- Inner top plate of a small table-top control unit. It holds the circuit board and supports a dark window bonded on top.
- Datum: the centre of the case, at its rim; depths count down.
- Recess: 106.9 x 89.9 mm, corners R28.5, with a ledge at 3.3 mm. The 1.5 mm window must end flush with the rim.
- Four case towers end at 11 mm depth, at (±36.5, ±27). Their 2.6 mm tapping screws come from below and reach 6 mm further.
- The board's top face is at 7.8 mm. Its four 2.2 mm tapping screws, at (±43, ±16), reach 4.4 mm above it.
- Lamps on the board form a seven-bar digit centred at (0, 12), 16 x 28 mm between bar centres, and marks at (-21, 21), (-21, -1) and (12.5, 18). Light must not spill between them.
- Touch springs, 8 mm across, rise to the window at (±18, -18) and (0, -26).
- Indoor use; 60,000 a year.

Plate, screw bosses and light guides all stand at fixed heights, so one ABS injection moulding does the work of several parts.

The plate is 1.8 mm thick, which fills the recess under the window. It has 0.15 mm of play round the edge. The rear edge stands back a further 0.6 mm, so that what is left of the gate there cannot touch the case.

Four 5.4 mm bosses reach down to the towers and take the case screws. Four shorter ones set the board's height. Their blind pilot holes stop 1.3 mm under the top face, so no screw can reach the window.

Each bar of the digit shines through its own slot, 9 x 2.8 mm, with walls 1 mm thick. The walls run down to 0.2 mm above the board, which blocks stray light without pressing on it. The three marks have round wells of 3.4 mm, made the same way. The springs pass through 9 mm holes with 0.5 mm to spare all round.

CAD program (CadQuery, mm):

```python
"""Carrier. Lies on the ledge of the case (the tub) under the window (the lens), and holds the board.
z counts up from the table: the case's rim is at z = 44, so a depth in the brief is 44 - z."""

import math
import cadquery as cq

RIB_DRAFT = 0.5
SMALL_PILOT_D = 1.7
CASE_L = 110
CASE_W = 93
CASE_H = 44
CASE_R = 30
CASE_DRAFT = 4
RIM_T, LENS_T, CARRIER_T, TOP_PLAY = 1.3, 1.5, 1.8, 0.15
GATE_RELIEF = 0.6  # the carrier's rear edge stands back from the tub, for what is left of its gate
LEDGE = CASE_H - LENS_T - CARRIER_T
TOWERS = [(x, y) for x in (-36.5, 36.5) for y in (-27, 27)]
TOWER_TOP = 33
PILOT_D = 2.1
BOSS_D = 5.4
BOARD_TOP = 36.2
BOARD_SCREWS = [(x, y) for x in (-43, 43) for y in (-16, 16)]
KEYS = [(-18, -18), (0, -26), (18, -18)]
KEY_D = 8
FIGURE_AT, FIGURE_W, FIGURE_H, SEGMENT_L, SEGMENT_W = (0, 12), 16, 28, 9, 2.8
SEGMENTS = [(FIGURE_AT[0] + x * FIGURE_W / 2, FIGURE_AT[1] + y * FIGURE_H / 4, 90 * abs(x))
            for x, y in ((0, 2), (1, 1), (1, -1), (0, -2), (-1, -1), (-1, 1), (0, 0))]  # a to g
MARKS, MARK_D, BAFFLE_T, BAFFLE_LOW = [(-21, 21), (-21, -1), (12.5, 18)], 3.4, 1, BOARD_TOP + 0.2


def posts(spots, low, high, d, foot):
    """Drafted rounds between two heights, d across at their free end; foot is the height where they are rooted."""
    wide = d / 2 + (high - low) * math.tan(math.radians(RIB_DRAFT))
    radius, taper = (wide, RIB_DRAFT) if foot == low else (d / 2, -RIB_DRAFT)
    return (
        cq.Workplane("XY", origin=(0, 0, low))
        .pushPoints(spots)
        .circle(radius)
        .extrude(high - low, taper=taper)
    )


def windows(low, high, grow=0):
    """Light wells for the digit's seven bars, full size at the upper height and narrower below."""
    grow -= (high - low) * math.tan(math.radians(RIB_DRAFT))
    wells = cq.Workplane("XY", origin=(0, 0, low))
    for x, y, turn in SEGMENTS:
        wells = wells.moveTo(x, y).slot2D(SEGMENT_L + 2 * grow, SEGMENT_W + 2 * grow, turn)
    return wells.extrude(high - low, taper=-RIB_DRAFT)


top = LEDGE + CARRIER_T
inset = RIM_T + TOP_PLAY + (CASE_H - LEDGE) * math.tan(math.radians(CASE_DRAFT))
rear = CASE_W / 2 - inset

carrier = (
    cq.Workplane("XY", origin=(0, 0, LEDGE))
    .rect(CASE_L - 2 * inset, CASE_W - 2 * inset)
    .extrude(CARRIER_T)
    .edges("|Z")
    .fillet(CASE_R - inset)
    .union(windows(BAFFLE_LOW, LEDGE, BAFFLE_T))
    .union(posts(MARKS, BAFFLE_LOW, LEDGE, MARK_D + 2 * BAFFLE_T, LEDGE))
    .union(posts(TOWERS, TOWER_TOP, LEDGE, BOSS_D, LEDGE))
    .union(posts(BOARD_SCREWS, BOARD_TOP, LEDGE, BOSS_D, LEDGE))
    .cut(posts(TOWERS, TOWER_TOP, LEDGE + 0.5, PILOT_D - 0.1, TOWER_TOP))
    .cut(posts(BOARD_SCREWS, BOARD_TOP, LEDGE + 0.5, SMALL_PILOT_D - 0.1, BOARD_TOP))
    .cut(windows(BAFFLE_LOW, top))
    .cut(posts(MARKS, BAFFLE_LOW, top, MARK_D, top))
    .cut(posts(KEYS, LEDGE, top, KEY_D + 1, top))
    .cut(
        cq.Workplane("XY")
        .box(CASE_L, CASE_W, CASE_H, centered=(True, False, False))
        .translate((0, rear - GATE_RELIEF, 0))
    )
)

result = carrier
```
